This shaft joins a vacuum chuck's hub, a torque motor and an encoder in a wafer spindle. It turns at up to 120 rpm, carries the motor's peak of 0.39 N m, and brings vacuum to the hub. Distances run down from its top end, on which the hub rests:

- Hub: bore 10 mm, to 11.5 mm; M4 set screw at 4 mm; 3 mm vacuum hole in the middle
- Bearings, 10 mm bore: 16 to 22 mm and 42.5 to 48.5 mm
- Fixed seal bush between them: bore 13 H6, vacuum ports at 32.4 mm; it needs a gap of at least 0.020 mm a side
- Rotor: bore 10 mm, 48.5 to 63.5 mm, with a 3 x 3 x 10 key centred at 56 mm
- Thin M8 x 0.75 nut under the rotor, 4 mm high, which clamps it
- Coupling: bore 6.35 mm, from 68 mm; M3 set screw at 71 mm
- Encoder's own shaft: from 79 mm

Cleanroom use; 60 a year.

Bearings, seal and bought parts set most diameters, so the work lies in making them run true. The shaft is turned from 303 stainless, which needs no plating on its fits, and all seats are then ground in one holding.

The bearing seats are 10 k5, a light press. Next to them the shaft is 9.98 mm, so the bearings slide freely until they reach their seats. Between them a 12.96 h5 land gives the seal its gap and both bearings a shoulder. Reliefs of 9.6 mm let the wheel run out there.

Vacuum enters a 2 mm groove, which meets the bush's ports at any angle, and passes through a 1.6 mm cross hole to a 3 mm bore. At the upper relief the peak torque gives 16 x 390 x 9.6 / (π x (9.6⁴ - 3⁴)) = 2.3 MPa.

The rotor's seat stops 1.5 mm short of the rotor's end, so the nut clamps the rotor and not the shaft. Both set screws bear on flats, where their burrs cannot jam hub or coupling.

CAD program (build123d, mm):

```python
"""Shaft. Z runs down it, and its top end is at z = -86."""

from math import cos, radians, sin, tan
from build123d import *

DOWN = (0, 0, 1)
PLUS_X = (1, 0, 0)
PLUS_Y = (0, 1, 0)


def polar(r, angle):
    return (r * cos(radians(angle)), r * sin(radians(angle)))


def swung(point, angle):
    """A point or rounded corner, turned about Z by an angle in degrees."""
    return (*tuple(Vector(*point[:2]).rotate(Axis.Z, angle))[:2], *point[2:])


THREAD_RELIEF = 1.5
BEARING_BORE = 10
BEARING_WIDE = 6
UPPER_BEARING = -70
LOWER_BEARING = -43.5
JOURNAL_D = BEARING_BORE + 0.005  # k5
SLIP = 0.02  # a pilot is so much under its bore
LAND_D = 13
LAND_TOP = UPPER_BEARING + BEARING_WIDE
SEAL_GAP = 0.02  # the least: the limits of bore and land only widen it
PASSAGE_D = 3
PORT_D = 1.6
VACUUM_ANGLE = 310
SEAL_HALF = 10.1
FEED_Z = LOWER_BEARING - SEAL_HALF
FEED_GROOVE_D = 10
FEED_GROOVE = 2
SHAFT_TOP = -86
ROTOR_END = -22.5
STUB_TOP = -18.2
SHAFT_END = -12
STUB_D = 6.35
NUT_D = 8
NUT_RELIEF_D = 6.8
HUB_FLAT = 4.5
HUB_FLAT_LONG = 5
STUB_FLAT = 2.8
STUB_FLAT_LONG = 5.5
CENTRE_DEEP = 2
WHEEL_RELIEF_D = 9.6
WHEEL_RELIEFS = [(LAND_TOP - 1, LAND_TOP), (LOWER_BEARING, LOWER_BEARING + 1)]
KEY_WIDE = 3  # DIN 6885 A 3 x 3 x 10
KEY_LONG = 10
KEY_Z = -30
KEY_FLOOR = 3.2
ACCESS_ANGLE = 60
HUB_SCREW_Z = -82
HUB_SCREW_ANGLE = 220
CUT = Mode.SUBTRACT


def outline(points):
    """A face through corners (u, v) or (u, v, radius)."""
    area = sum(p[0] * q[1] - q[0] * p[1] for p, q in zip(points, [*points[1:], points[0]]))
    with BuildSketch() as sketch:
        Polygon(*[p[:2] for p in points][::1 if area > 0 else -1], align=None)
        for p in points:
            if len(p) > 2:
                fillet(sketch.vertices().sort_by_distance((*p[:2], 0))[0], p[2])
    return sketch.face()


def rectangle(u0, u1, v0, v1, r=0):
    return [(u, v, r) if r else (u, v) for u, v in ((u0, v0), (u1, v0), (u1, v1), (u0, v1))]


def prism(points, start, end, axis="Z", mode=Mode.ADD, draft=0):
    """Extrudes an outline along an axis; its corners are (x, y), (x, z) or (y, z). Draft narrows it toward the end."""
    way = Vector({"X": PLUS_X, "Y": PLUS_Y, "Z": DOWN}[axis])
    face = points if isinstance(points, Face) else outline(points)
    face = Pos(way * start) * ({"X": Plane.YZ, "Y": Plane.XZ, "Z": Plane.XY}[axis] * face)
    way *= 1 if end > start else -1
    extrude(face if face.normal_at().dot(way) > 0 else -face, abs(end - start), dir=way, taper=draft, mode=mode)


def slot(at, long, wide, angle=0):
    with BuildSketch() as sketch:
        with Locations(at):
            SlotOverall(long, wide, rotation=angle)
    return sketch.face()


def turned(profile, at=(0, 0, 0), along=DOWN, mode=Mode.ADD):
    """Revolves corners (radius, z) about an axis."""
    revolve(Plane(at, z_dir=along).location * (Plane.XZ * outline(profile)), Axis(at, along), mode=mode)


def disc(d, z0, z1, bore=0, at=(0, 0), mode=Mode.ADD):
    turned(rectangle(bore / 2, d / 2, z0, z1), (*at, 0), mode=mode)


def bore(at, along, d, depth):
    turned(rectangle(0, d / 2, 0, depth), at, along, CUT)


def drill(at, along, d, depth):
    turned([(0, 0), (d / 2, 0), (d / 2, depth), (0, depth + 0.3 * d)], at, along, CUT)


def radial(r, angle, z):
    """A point on a cylinder, and the way in to its axis."""
    return (*polar(r, angle), z), (*polar(-1, angle), 0)


r, land, stub, tip = JOURNAL_D / 2, LAND_D / 2 - SEAL_GAP, (STUB_D - SLIP) / 2, (BEARING_BORE - SLIP) / 2
upper, lower, relief = UPPER_BEARING - 0.5, LOWER_BEARING + BEARING_WIDE - 0.2, ROTOR_END - THREAD_RELIEF
with BuildPart() as part:
    turned([(0, SHAFT_TOP), (tip - 0.4, SHAFT_TOP), (tip, SHAFT_TOP + 0.4), (tip, upper), (r, upper), (r, LAND_TOP), (land, LAND_TOP), (land, LOWER_BEARING), (r, LOWER_BEARING),
            (r, lower), (tip, lower), (tip, relief), (NUT_RELIEF_D / 2, relief), (NUT_RELIEF_D / 2, ROTOR_END), (NUT_D / 2, ROTOR_END), (NUT_D / 2, STUB_TOP - 0.5),
            (NUT_D / 2 - 0.5, STUB_TOP), (stub, STUB_TOP), (stub, SHAFT_END - 0.4), (stub - 0.4, SHAFT_END), (0, SHAFT_END)])
    for span in WHEEL_RELIEFS:
        disc(LAND_D, *span, WHEEL_RELIEF_D, mode=CUT)
    disc(LAND_D, FEED_Z - FEED_GROOVE / 2, FEED_Z + FEED_GROOVE / 2, FEED_GROOVE_D, mode=CUT)
    drill((0, 0, SHAFT_TOP), DOWN, PASSAGE_D, FEED_Z + FEED_GROOVE / 2 - SHAFT_TOP)
    turned([(0, -CENTRE_DEEP), (CENTRE_DEEP * tan(radians(30)), 0), (0, 0)], (0, 0, SHAFT_END), mode=CUT)
    bore(*radial(LAND_D / 2, VACUUM_ANGLE, FEED_Z), PORT_D, LAND_D)
    prism(slot((0, KEY_Z), KEY_LONG, KEY_WIDE, 90), KEY_FLOOR, LAND_D, "X", CUT)
    prism([swung(p, HUB_SCREW_ANGLE) for p in rectangle(HUB_FLAT, land, -r, r)], HUB_SCREW_Z - HUB_FLAT_LONG / 2, HUB_SCREW_Z + HUB_FLAT_LONG / 2, mode=CUT)
    prism([swung(p, ACCESS_ANGLE) for p in rectangle(STUB_FLAT, land, -r, r)], SHAFT_END - STUB_FLAT_LONG, SHAFT_END, mode=CUT)

result = part.part
```
